A swinging roller arm sits inside each fork of a pallet truck, on a 20 mm axle that crosses the fork's two 6 mm walls, 158 mm apart inside. Each wall needs a reinforcement at the axle, 800 a year, and it must also secure the axle against turning and sliding, by an M6 set screw in a dimple on the axle's underside, 7.5 mm inside the wall. From the axle's axis, the wall's lower edge is 9 mm below, apart from an eye of 18 mm radius round the axle's hole, and a cable trough rests 34 mm above. The arm with its bushes is 125 mm wide and central. At rated load each wall takes 12.7 kN, directed toward the fork's tip and slightly upward. The wall also bends along its length here, as the fork's top has an opening from 25 mm on the heel side of the axle to 165 mm beyond it.

On the 6 mm wall alone, the axle would press with 12,700/(6 × 20) = 106 MPa and be held far from the arm. A 15 mm pad of S355 inside the wall brings that to 30 MPa over 21 mm. It also moves the support 15 mm closer to the arm, which still has 1.5 mm free on each side.

The pad is 340 mm long at the top and runs 240 mm toward the heel. It stiffens the wall where the top is cut open, up to 100 mm beyond the axle; the opening's last 65 mm are left to the bare wall, which bends there only under the load nearer the tip. The pad's sloped lower corners let the stiffness fade out gradually. The top edge, 34 mm above the axis, carries the trough.

With the lower edge only 9 mm under the axis, an eye of 18 mm radius, matching the wall's, hangs below to surround the bore. An M6 set screw enters there from below, the axle's unloaded side. The pad is laser cut with a pilot hole, welded in, then bored in line. A chamfer at the bore's end against the wall would be out of reach by then and serve nothing, and at the other end none is needed, as the axle's own 1 mm chamfers lead it in. The bore therefore has none, and its open edge is only deburred. One pad suits both walls.

The model, in CadQuery:

```python
"""Pivot pad. x runs from the truck's front wall toward the fork's tip, z up from the floor; the axle's axis is at PIVOT_C (x, z), and y = 0 is the middle of the pad's thickness."""

import cadquery as cq

RAISED = 10
SMALL_PIN_D = 20
SWING_T = 15
SWING_EYE = 18
PIVOT_C = (1240, 45)  # roller arms in the forks
FORK_TOP = 90 + RAISED
FORK_HIGH = 64
FORK_LOW = FORK_TOP - FORK_HIGH
PAD_X, PAD_TAPER, PAD_TOP = (1000, 1340), 120, 79  # doublers in the fork's walls


x, z = PIVOT_C
pad = (
    cq.Workplane("XZ")
    .polyline(
        [
            (PAD_X[0] + PAD_TAPER, FORK_LOW),
            (PAD_X[1] - PAD_TAPER / 2, FORK_LOW),
            (PAD_X[1], PAD_TOP - 16),
            (PAD_X[1], PAD_TOP),
            (PAD_X[0], PAD_TOP),
            (PAD_X[0], PAD_TOP - 16),
        ]
    )
    .close()
    .extrude(SWING_T / 2, both=True)
    .moveTo(x, z)
    .circle(SWING_EYE)
    .extrude(SWING_T / 2, both=True)
    .moveTo(x, z)
    .circle(SMALL_PIN_D / 2)  # bored in line after welding; the axle's own chamfers lead it in
    .extrude(SWING_T / 2, both=True, combine="cut")
)
# set screw
pad = pad.cut(cq.Workplane("XY", origin=(x, 0, z)).circle(6 / 2).extrude(-SWING_EYE))

result = pad
```
